- Base of a screw-adjusted pad that stands loose on a lift table and supports one lifting point of a car battery.
- It rests on a 2 mm rubber mat over sheet steel. Ribs under the sheet leave gaps of up to 108.5, and a foot set between two must overlap one.
- A steel post of 40 diameter rises from its middle. The post has a spigot of 35.8, 4 long, and its shoulder sits 8 above the mat.
- The post's screw comes down through the middle to 1 above the mat, with a clip of 27 diameter on it.
- Load: a quarter of 1000 kg, 2.45 kN. The battery may be pushed sideways with 150 N, up to 210 above the mat.
- Fitters move the pads by hand, among oil, coolant and road salt.
- Four per table: 2,000 a year.

A flat disc does this job: 8 mm S235, laser cut to 120 diameter with a hole of 36.

The diameter comes from the ribs. Their gaps reach 108.5, so a 120 foot can't stand between two of them on bare sheet. It also keeps the pad upright: a 150 N push at 210 height tips with 32 Nm, while 2.45 kN on a radius of 60 holds with 147.

The hole centres the post's spigot before welding. It goes right through, because the screw and its clip come down almost to the mat.

Pressure on the mat is 2450 / 10,300 = 0.24 N/mm2. If the rim is taken as a cantilever all round the post, it bends with about 42 N/mm2, so mild steel at 8 thick is ample.

The disc is tumbled, so that no sharp edge cuts the mat, and zinc plated with its post once they are welded.

The model, in OpenSCAD:

```openscad
// Pad foot.

$fn = 192;

PAD_FOOT_D = 120;
PAD_FOOT_T = 8;
POST_SPIGOT = 36;

eps = 0.01;

bore = POST_SPIGOT;
outside = PAD_FOOT_D;
length = PAD_FOOT_T;

difference() {
    cylinder(d = outside, h = length);
    translate([0, 0, -eps])
        cylinder(d = bore, h = length + 2 * eps);
}
```
